- Joins a C-mount ring to the plate that carries a camera board.
- Datum: lens axis at the back of the ring's rim; z towards the camera, y up.
- The ring's rim is 30 mm across and ends at z 0. Behind it a spigot, 28 mm in diameter, goes on to z 5.
- The camera plate must lie at z 7.5, because that sets the sensor's distance from the lens.
- The plate's three M3 screws come from behind at x 0, y 21 and at x ±15.5, y −12, and reach 4.5 mm past z 7.5.
- The plate is taken off for cleaning the sensor.
- Camera, plate and plug weigh about 40 g; users push a cable plug onto them.
- Each set has one; 30 a year.

Focus depends on one length, 7.5 mm from the ring's rim to the camera plate, so both ends of it are plain faces. The mount is printed solid in PETG in 0.1 mm layers, back face on the bed.

A 4.5 mm plate takes the screws, and a 3 mm boss in front makes up the length. The seat for the spigot is 28.3 mm wide and 5.2 mm deep. That is 0.2 mm more than the spigot, so the rim lands on the boss and not the spigot on its shoulder. The play also lets the camera be turned upright before the glue sets.

The plate comes off repeatedly, so the screws run in brass M3 inserts, 4 mm long, and not in plastic. The outline narrows towards the single upper screw and keeps 2 mm of plastic round each insert.

The part in OpenSCAD (millimetres):

```openscad
// Camera mount. A three-point plate with a boss for the C-mount ring; z runs toward the camera.

$fn = 96;

eps = 0.01;
PRINT_PLAY = 0.3;
CLEAR = 3.4;  // M3 clearance hole
LENS_D = 30;
C_SPIGOT_D = 28;
C_SPIGOT_L = 5;
MOUNT_BOSS = 3;
MOUNT_T = 4.5;
MOUNT_SCREWS = [[0, 21], [-15.5, -12], [15.5, -12]];
PLATE_W = 39;
PLATE_LOW = -16;

half = PLATE_W / 2;
top = MOUNT_BOSS + MOUNT_T;
r = (C_SPIGOT_D + PRINT_PLAY) / 2;

module plate() {
    translate([0, 0, MOUNT_BOSS])
        linear_extrude(MOUNT_T)
            polygon([
                [-half, PLATE_LOW], [half, PLATE_LOW], [half, 5.5],
                [3, 25], [-3, 25], [-half, 5.5]
            ]);
}

module boss() {
    cylinder(r1 = LENS_D / 2 + 0.3, r2 = -PLATE_LOW - 0.2, h = MOUNT_BOSS);
}

// Stepped bore for the ring, with a lead-in chamfer at the bottom
module bore() {
    rotate_extrude()
        polygon([
            [0, -eps], [r + 0.3 + eps, -eps], [r, 0.3],
            [r, C_SPIGOT_L + 0.2], [r - 2, C_SPIGOT_L + 0.2],
            [r - 2, top + eps], [0, top + eps]
        ]);
}

module screw_hole() {
    translate([0, 0, -eps])
        cylinder(d = CLEAR, h = top + 2 * eps);
    translate([0, 0, top - 4])
        cylinder(r = 2, h = 4 + eps);
}

difference() {
    union() {
        plate();
        boss();
    }
    bore();
    for (p = MOUNT_SCREWS)
        translate(p) screw_hole();
}
```
